The travel of a lifting arm ends when nuts on a 16 mm rod meet rubber springs above and below this cross-piece. It swings in 38 mm holes in two plates, each 10 mm thick and 80 mm apart, while the rod slides through its middle in a bush 18 mm outside and 20 mm long. Each spring, 50 mm across, stands on a 5 mm seat held by two M5 screws 63 mm apart. Without air the loaded arm rests here with 9.5 kN. End caps on two M6 screws, 16 mm apart, keep it in place without clamping the plates. It is fitted from the side; 60 a year.

It must enter through a 38 mm hole, so it is a round pin, with the wider seats screwed on afterwards. It is turned from 42CrMo4 to 37.94 mm, which leaves 0.06 mm to swing.

Two flats, 22 mm apart and 78 mm long, carry the seats and just cover the 20 mm bush. They stop 1 mm short of each plate, so the full round runs in the holes.

The weakest section is the middle, where the 18 mm cross hole leaves a modulus of about 1,290 mm³. With the load spread over the 50 mm spring, the bending is 9.5 kN / 4 x (90 - 25) mm = 154 N m, or 120 MPa, which is modest for this steel.

The length is 100.6 mm over plates that measure 100, so the caps leave 0.6 mm of play.

The model, in CadQuery:

```python
"""Trunnion. Turns in the two plates; the rod slides through its bush, and two flats carry the springs' seats.

Drawn on end: the pin lies along z, centred on the origin, and the rod runs along y.
"""

import cadquery as cq

PITCH = {4: 0.7, 5: 0.8, 6: 1, 8: 1.25, 10: 1.5, 12: 1.75, 16: 2, 20: 2.5}
CORE = {4: 3.3, 5: 4.2, 6: 5, 8: 6.8, 10: 8.5, 12: 10.2, 16: 14, 20: 17.5}
LINK = 80
TAIL_T = 10
PIN_SCREW_PITCH = 16
SHORT_PIN_L = LINK + 2 * TAIL_T
TRUNNION_D = 38
TRUNNION_FLATS = 22
TRUNNION_FLAT_L = 78
LIMIT_BUSH_D = 18
BUFFER_SCREW_PITCH = 63


def tapped(body, face, places, size, depth):
    """Blind threads into the face at each place, drilled three pitches deeper."""
    plane = body.faces(face).workplane(origin=(0, 0, 0))
    body = plane.pushPoints(places).hole(size, depth)
    plane = body.faces(face).workplane(origin=(0, 0, 0))
    return plane.pushPoints(places).hole(CORE[size], depth + 3 * PITCH[size])


PIN_SCREWS = [(side * PIN_SCREW_PITCH / 2, 0) for side in (-1, 1)]


def make_pin(length, d):
    piece = cq.Workplane("XY").circle(d / 2).extrude(length / 2, both=True).faces("|Z").edges().chamfer(1)
    for face in (">Z", "<Z"):
        piece = tapped(piece, face, PIN_SCREWS, 6, 14)
    return piece


TRUNNION_L = SHORT_PIN_L + 0.6
BUFFER_SCREWS = [(0, side * BUFFER_SCREW_PITCH / 2) for side in (-1, 1)]

flats = (
    cq.Workplane("XY")
    .pushPoints([(0, TRUNNION_FLATS / 2 + 5), (0, -TRUNNION_FLATS / 2 - 5)])
    .box(TRUNNION_D, 10, TRUNNION_FLAT_L)
)
bush_hole = cq.Workplane("XZ").circle(LIMIT_BUSH_D / 2).extrude(TRUNNION_D, both=True)
buffer_holes = cq.Workplane("XZ").pushPoints(BUFFER_SCREWS).circle(5 / 2).extrude(TRUNNION_D, both=True)

result = make_pin(TRUNNION_L, TRUNNION_D - 0.06).cut(flats).cut(bush_hole).cut(buffer_holes)
```
